In the hub of a drone's lift motor, two 15 × 28 × 7 mm ball bearings sit on a 15 mm stainless shaft, and this piece keeps their inner rings 20 mm apart. An M6 screw in the shaft's end clamps both rings and the spacer with about 5 kN, at up to 4500 rpm. The inner rings are 19.2 mm across at their faces, and a fixed sleeve with a 25 mm bore surrounds the gap between the bearings. That sleeve is 20 mm long too, and keeps the outer rings apart.

The spacer may touch only the inner rings. An outside diameter of 18.5 mm stays within their 19.2 mm faces and runs 3.25 mm clear of the fixed sleeve.

The bore is 15.1 mm, so it slides over the shaft and leaves the location to the bearings. With 0.3 mm chamfers outside, the end faces still measure about 73 mm², and 5 kN presses on them with 69 MPa.

I choose 303 stainless because the shaft is stainless too. Both grow alike as the motor warms, so the clamping force holds. It also turns cleanly and does not rust.

The 20 mm length is the dimension that matters, with both faces square to the bore, because an error there would load the bearings against each other. The piece is turned from bar, parted off and faced to length.

The model, in CadQuery:

```python
"""Inner spacer."""

import cadquery as cq

SLIP = 0.1  # the bore's clearance over the shaft, on the diameter
BEARING_BORE = 15
BEARING_SPAN = 20


def ring(outside, bore, length, edge=0.3):
    return (
        cq.Workplane("XY")
        .circle(outside / 2)
        .extrude(length)
        .faces("<Z or >Z")
        .edges()
        .chamfer(edge)
        .cut(cq.Workplane("XY").circle(bore / 2).extrude(length))
    )


result = ring(18.5, BEARING_BORE + SLIP, BEARING_SPAN)
```
